Design the output half of a robot reducer's carrier. Datum: z = 0 at the gears' middle, output toward -z. Inner face at -15.2, output face at -38.

- **Next link:** Ø50 h7 pilot, 5 high; six M12 on Ø88, at 30° and every 60°.
- **Main rollers:** run directly on this part, on an 11° cone from Ø104.7 at -15.2 to Ø110.3 at -29.5, against a rib.
- **Seal:** Ø115 lip at -32.4; the plate enters it from outside.
- **Cranks,** radius 33.75, at 0°, 120° and 240°: Ø28 cups, outer faces at -33, held by 1.2 circlips; Ø30 washers reach -17.9.
- **Ties,** radius 41.25, at 60°, 180° and 300°: Ø17.01 spigots, 10 long; Ø12 rods with Ø18.01 heads seated at -32, pulling 30 kN.
- **Shaft:** Ø32 x 9 bearing from -30, with circlip; a Ø25.75 pinion passes through.

Loads: 1,030 N m, 18 kN across the rollers. 2,000 a year.

The rollers run on the plate itself, so it is bearing steel 100Cr6, forged and turned. Track and seal land are hardened, and the threaded areas are left softer. Track, land, pilot and bores are ground while the plate is bolted to its partner, because both tracks must share one axis. A conical mark on the inner face shows how the two go together.

Beside the seal land a lead-in drops 1 mm over 1.8, about 30°, so that the lip isn't cut on entry.

The crank bores are 0.012 tight on their cups, with circlip grooves outside them. They overlap the pilot, so Ø29.6 scallops clear its rim there. Ø31 recesses on the inner face take the washers.

Sleeve seats are 10.5 deep, so the spigots never bottom. The rod heads sit in Ø18 recesses from the output face. A Ø28 centre bore passes the pinion and leaves a shoulder for the Ø32 bearing.

The part in CadQuery (millimetres):

```python
"""Output plate."""

from math import cos, radians, sin, tan
import cadquery as cq

EDGE, SMALL_EDGE = 0.5, 0.3  # lead-in on bores, seats and shaft ends
GAP = 0.01
TIGHT = 0.012  # interference of a small bearing ring that a shoulder or circlip holds: m5 on shafts, M6 in bores
LAND_END = 16
DISC_W, DISC_PLAY = 11, 0.1
MODULE = 1.25
PINION_TEETH = 18
PLANET_TEETH = 36
CRANK_R = MODULE * (PINION_TEETH + PLANET_TEETH) / 2
PLANET_W = 6
CONE_SEAT = 18
INNER_WASHER_T = 1
WASHER_RECESS_D = 31
WASHER_RECESS_END = 18.4
DISC_IN = PLANET_W / 2 + INNER_WASHER_T + DISC_PLAY
CUP_D = 28
CRANK_BORE_D = CUP_D - TIGHT
CRANK_BEARING_W = 15
CUP_FACE = CONE_SEAT + CRANK_BEARING_W
MAIN_MOUTH_D = 120.4
MAIN_W = 13
OUTER_ANGLE = 12
INNER_ANGLE = 11
MAIN_ROLLER_END = 289
MAIN_APEX = MAIN_W - MAIN_MOUTH_D / 2 / tan(radians(OUTER_ANGLE))  # where all the cones meet the axis
RIB = round(MAIN_APEX + MAIN_ROLLER_END * cos(radians(INNER_ANGLE)) + 2 * GAP, 2)
PLATE_D, PLATE_IN = 115, DISC_IN + DISC_W + DISC_PLAY
OUTPUT_FACE, PILOT_D, PILOT_TOP, SCALLOP_D, FACE_EDGE = -38, 50, -43, 29.6, 1
SEAL_LEAD, SEAL_LEAD_L = 1, 1.8  # the plate enters the fitted seal from its air side, over this 30 degree lead-in (DIN 3760)
OUTPUT_THREAD, OUTPUT_PCD = 12, 88
MATCH_R, MATCH_D = 22, 3  # the plates are ground as a bolted pair, and go together again with these marks face to face
POST_PCD = 82.5
POST_ANGLE = 60
POST_RECESS_D = 18
POST_HOLE_D = 12.2
POST_SEAT = -32
SLEEVE_SEAT_D = 17
SLEEVE_SPIGOT_L = 10
SLEEVE_END = PLATE_IN + SLEEVE_SPIGOT_L
SLEEVE_SEAT_END = SLEEVE_END + EDGE
BALL_BEARING_D = 32
REAR_SEAT_D = BALL_BEARING_D - TIGHT
CENTRE_BORE_D = 28
REAR_SEAT = -30
REAR_W = 9
CLIP_T, CLIP_GROOVE_W, CRANK_GROOVE_D, CENTRE_GROOVE_D = 1.2, 1.3, 29.4, 33.7
REAR_FACE = REAR_SEAT - REAR_W
OUTPUT_CLIP = -CUP_FACE
OUTPUT_GROOVE = OUTPUT_CLIP - CLIP_T + CLIP_GROOVE_W


def polar(r, angle):
    return r * cos(radians(angle)), r * sin(radians(angle))


def circle_of(pcd, count, start=0):
    return [polar(pcd / 2, start + 360 * k / count) for k in range(count)]


CRANKS = circle_of(2 * CRANK_R, 3)
POSTS = circle_of(POST_PCD, 3, POST_ANGLE)
OUTPUT_HOLES = circle_of(OUTPUT_PCD, 6, 30)
MATCH_MARK = polar(MATCH_R, POST_ANGLE)


def turned(*points):
    """A round piece, from the (radius, z) corners of half its section."""
    return cq.Workplane("XZ").polyline(points).close().revolve(360, (0, 0, 0), (0, 1, 0))


def cylinders(diameter, places, low, high):
    """Upright cylinders at these places, from z = low to z = high."""
    return cq.Workplane("XY", origin=(0, 0, low)).pushPoints(places).circle(diameter / 2).extrude(high - low)


def rims(part, z, *diameters):
    """The circular edges of these diameters at height z."""
    return part.edges("%CIRCLE").filter(
        lambda e: abs(e.Center().z - z) < 1e-3 and any(abs(2 * e.radius() - d) < 1e-3 for d in diameters)
    )


def track_r(z):
    """Radius of a main bearing's inner track, z from the back of its cup."""
    return (z - MAIN_APEX) * tan(radians(INNER_ANGLE))


def inner_recesses(side):
    """What is cut into a plate's inner face: room for the thrust washers, the sleeves' seats and the match mark."""
    face = side * PLATE_IN
    washer = turned(
        (0, face),
        (WASHER_RECESS_D / 2, face),
        (WASHER_RECESS_D / 2, side * WASHER_RECESS_END),
        (CRANK_BORE_D / 2 + SMALL_EDGE, side * WASHER_RECESS_END),
        (0, side * (WASHER_RECESS_END + CRANK_BORE_D / 2 + SMALL_EDGE)),
    )
    seat = turned(
        (0, face),
        (SLEEVE_SEAT_D / 2 + SMALL_EDGE, face),
        (SLEEVE_SEAT_D / 2, face + side * SMALL_EDGE),
        (SLEEVE_SEAT_D / 2, side * SLEEVE_SEAT_END),
        (0, side * SLEEVE_SEAT_END),
    )
    mark = turned((0, face), (MATCH_D / 2, face), (0, face + side * MATCH_D / 2))
    recesses = cq.Workplane("XY")
    for recess, places in ((washer, CRANKS), (seat, POSTS), (mark, [MATCH_MARK])):
        for x, y in places:
            recesses.add(recess.translate((x, y, 0)))
    return recesses


rib = -LAND_END - RIB
plate = turned(
    (CENTRE_BORE_D / 2, -PLATE_IN),
    (track_r(PLATE_IN - LAND_END), -PLATE_IN),
    (track_r(RIB), rib),
    (PLATE_D / 2 - SEAL_LEAD, rib),
    (PLATE_D / 2, rib - SEAL_LEAD_L),
    (PLATE_D / 2, OUTPUT_FACE),
    (PILOT_D / 2, OUTPUT_FACE),
    (PILOT_D / 2, PILOT_TOP),
    (REAR_SEAT_D / 2, PILOT_TOP),
    (REAR_SEAT_D / 2, REAR_SEAT),
    (CENTRE_BORE_D / 2, REAR_SEAT),
)
plate = rims(plate, OUTPUT_FACE, PLATE_D).add(rims(plate, PILOT_TOP, REAR_SEAT_D)).chamfer(FACE_EDGE)
plate = (
    rims(plate, PILOT_TOP, PILOT_D)
    .add(rims(plate, -PLATE_IN, CENTRE_BORE_D, 2 * track_r(PLATE_IN - LAND_END)))
    .chamfer(EDGE)
)
plate = plate.cut(cylinders(CENTRE_GROOVE_D, [(0, 0)], REAR_FACE - CLIP_GROOVE_W, REAR_FACE))

# crank bores, and the scallops that they take out of the pilot's rim
plate = plate.cut(cylinders(CRANK_BORE_D, CRANKS, PILOT_TOP, -PLATE_IN))
plate = plate.cut(cylinders(SCALLOP_D, CRANKS, PILOT_TOP, OUTPUT_FACE))

plate = plate.cut(cylinders(OUTPUT_THREAD, OUTPUT_HOLES, PILOT_TOP, -PLATE_IN))
plate = plate.cut(cylinders(POST_HOLE_D, POSTS, PILOT_TOP, -PLATE_IN))
plate = plate.cut(cylinders(POST_RECESS_D, POSTS, OUTPUT_FACE, POST_SEAT))
plate = plate.cut(cylinders(CRANK_GROOVE_D, CRANKS, OUTPUT_GROOVE - CLIP_GROOVE_W, OUTPUT_GROOVE))

plate = rims(plate, OUTPUT_FACE, CRANK_BORE_D).add(rims(plate, POST_SEAT, POST_HOLE_D)).chamfer(EDGE)
plate = rims(plate, OUTPUT_FACE, POST_RECESS_D, OUTPUT_THREAD).chamfer(SMALL_EDGE)

result = plate.cut(inner_recesses(-1))
```
